Visitors talk to a patrol robot at this housing, which covers part of its deck and keeps rain off the equipment inside: an 8-inch screen (180 × 120 mm, with a 202 × 142 mm frame), a 16 mm call button and two 52 mm loudspeakers. From the deck's surface under the laser scanner's axis, four 20 mm posts at ±56 mm along and ±48 mm across end 187.5 mm up, and 12 mm tubes go on from them to carry the scanner, whose cables rise on the axis in a 40 mm grommet; the foot rests on foam squeezed to 4 mm. A cover under the scanner presses the roof onto the posts through foam, and keeps rain from the holes round the tubes; at the nose, two M5 screws come up from below the deck, 281 mm ahead of the axis and ±68 mm across, into 20 mm bosses glued under the screen's slope. Antennas limit the room to 118 mm behind the axis and 163 mm to its right, the deck ends 326 mm ahead, people will lean on it in sun and rain, and the yearly need is 150.

It is a large, closed, light shell that carries no equipment's weight but the screen, button and speakers, because the scanner stands on the posts. At 150 a year I form it from one ABS sheet over a single mould, and paint it against sunlight. The shell's 0.30 m² rise from a foot of 0.12 m², so the sheet stretches about 2.4 times, and a 2.5 mm sheet would end near 1 mm. For the 2.5 mm drawn it starts at 6 mm, and is blown into a bubble before the mould rises, so that the roof thins as well as the sides.

All sides lean inward so that it leaves the mould: the flanks by 13°, the back by 5° and the nose by 9°. Edges have a 10 mm outside radius, which keeps the sheet from thinning sharply there.

The screen's facet slopes at 42°, toward a standing person's face. It is 165 mm long, enough for the 142 mm frame. The call button sits on the steep nose below it.

The roof is 2.5 mm thick and rests on the four posts. Holes of 13 mm let the tubes through, so the scanner's screws clamp metal and not plastic. Seven 11 mm holes on each flank let the sound out. All holes are drilled in a jig after forming.

The part in build123d (millimetres):

```python
"""Console. The origin lies on the ground midway between the robot's axles, with x forward and y to the left; the deck's surface under the scanner's axis is at (159, 0, 595)."""

import functools
import math
from build123d import *

UP, DOWN, FORE, AFT, LEFT, RIGHT = (Vector(v) for v in ((0, 0, 1), (0, 0, -1), (1, 0, 0), (-1, 0, 0), (0, 1, 0), (0, -1, 0)))
SIDES = (1, -1)
DECK_Z = 595
CONSOLE_Z, CONSOLE_WALL, CONSOLE_R = 785, 2.5, 10
CONSOLE_SIDE, CONSOLE_BACK = [(150, DECK_Z), (107, CONSOLE_Z)], [(48, DECK_Z), (66, CONSOLE_Z)]
CONSOLE_SLOPE, CONSOLE_NOSE, CONSOLE_CHEEK = [(342, CONSOLE_Z), (464, 674)], 476, [(335, 150), (476, 112)]
BEZEL_SCREWS = [(x, y) for x in (-95.5, 95.5) for y in (-45, 45)]
RIM_SEAL_SQUEEZED = 4
SPEAKER_AT = (268, 684)
CALL_BUTTON = (-33, 650)
LIDAR_X = 159
MAST_POSTS = [(x, y) for x in (-56, 56) for y in (-48, 48)]
RISER_D = 12


def at(point, axis=UP, across=None):
    """A place whose z lies along axis."""
    return Location(Plane(origin=point, x_dir=across, z_dir=axis))


def on_circle(d, count, first=45):
    return [(d / 2 * math.cos(math.radians(first + k * 360 / count)), d / 2 * math.sin(math.radians(first + k * 360 / count))) for k in range(count)]


def spots(points, z=0, axis=UP):
    return [at((x, y, z), axis) for x, y in points]


def block(x0, x1, y0, y1, z0, z1, mode=Mode.ADD):
    with Locations(((x0 + x1) / 2, (y0 + y1) / 2, (z0 + z1) / 2)):
        Box(abs(x1 - x0), abs(y1 - y0), abs(z1 - z0), mode=mode)


def drill(places, d, depth):
    with Locations(*places):
        Cylinder(d / 2, depth, align=(Align.CENTER, Align.CENTER, Align.MAX), mode=Mode.SUBTRACT)


MAST_AT = [(LIDAR_X + x, y) for x, y in MAST_POSTS]
CONSOLE_WAY = (LIDAR_X, 0)


def console_flank(s, x, z):
    (low_y, low), (top_y, top) = CONSOLE_SIDE
    return at((x, s * (low_y + (top_y - low_y) * (z - low) / (top - low)), z), (0, s * (top - low), low_y - top_y), FORE)


def console_front(upper, lower, y=0, share=0.5):
    """A place on the facet that falls from upper to lower, each (x, z)."""
    dx, dz = lower[0] - upper[0], lower[1] - upper[1]
    return at((upper[0] + dx * share, y, upper[1] + dz * share), (-dz, 0, dx), LEFT)


SCREEN_PLACE = console_front(*CONSOLE_SLOPE, share=0.52)
CALL_PLACE = console_front(CONSOLE_SLOPE[1], (CONSOLE_NOSE, DECK_Z), CALL_BUTTON[0], (CONSOLE_SLOPE[1][1] - CALL_BUTTON[1]) / (CONSOLE_SLOPE[1][1] - DECK_Z))
SPEAKER_PLACES = [console_flank(s, *SPEAKER_AT) for s in SIDES]
SOUND_HOLES = [(0, 0), *on_circle(30, 6, 0)]


@functools.cache
def console_body(wall=0, low=DECK_Z + RIM_SEAL_SQUEEZED):
    (knee_x, knee_y), (nose_x, nose_y) = CONSOLE_CHEEK
    lean = Vector(0, CONSOLE_SIDE[1][0] - CONSOLE_SIDE[0][0], CONSOLE_Z - DECK_Z)
    cheek = lean.cross(Vector(nose_x - knee_x, nose_y - knee_y, 0)) + UP * -2400
    facets = [SCREEN_PLACE, CALL_PLACE, *SPEAKER_PLACES, console_front(*CONSOLE_BACK), *(at((knee_x, s * knee_y, DECK_Z), (cheek.X, s * cheek.Y, cheek.Z)) for s in SIDES)]
    with BuildPart() as core:
        block(0, 600, -200, 200, low - 30, CONSOLE_Z - CONSOLE_R)
        for facet in facets:
            split(bisect_by=Plane(facet).offset(-CONSOLE_R), keep=Keep.BOTTOM)
        offset(amount=CONSOLE_R - wall, kind=Kind.ARC)
        split(bisect_by=Plane.XY.offset(low))
    return core.part


with BuildPart() as console:
    add(console_body())
    add(console_body(CONSOLE_WALL), mode=Mode.SUBTRACT)
    drill(spots(MAST_AT, CONSOLE_Z), RISER_D + 1, 4)
    drill(spots([CONSOLE_WAY], CONSOLE_Z), 40, 4)
    drill([SCREEN_PLACE], 20, 4)
    drill([SCREEN_PLACE * Pos(x, y) for x, y in BEZEL_SCREWS], 3.8, 4)
    drill([CALL_PLACE], 16.2, 4)
    drill([place * Pos(x, y) for place in SPEAKER_PLACES for x, y in SOUND_HOLES], 11, 4)

result = console.part
```
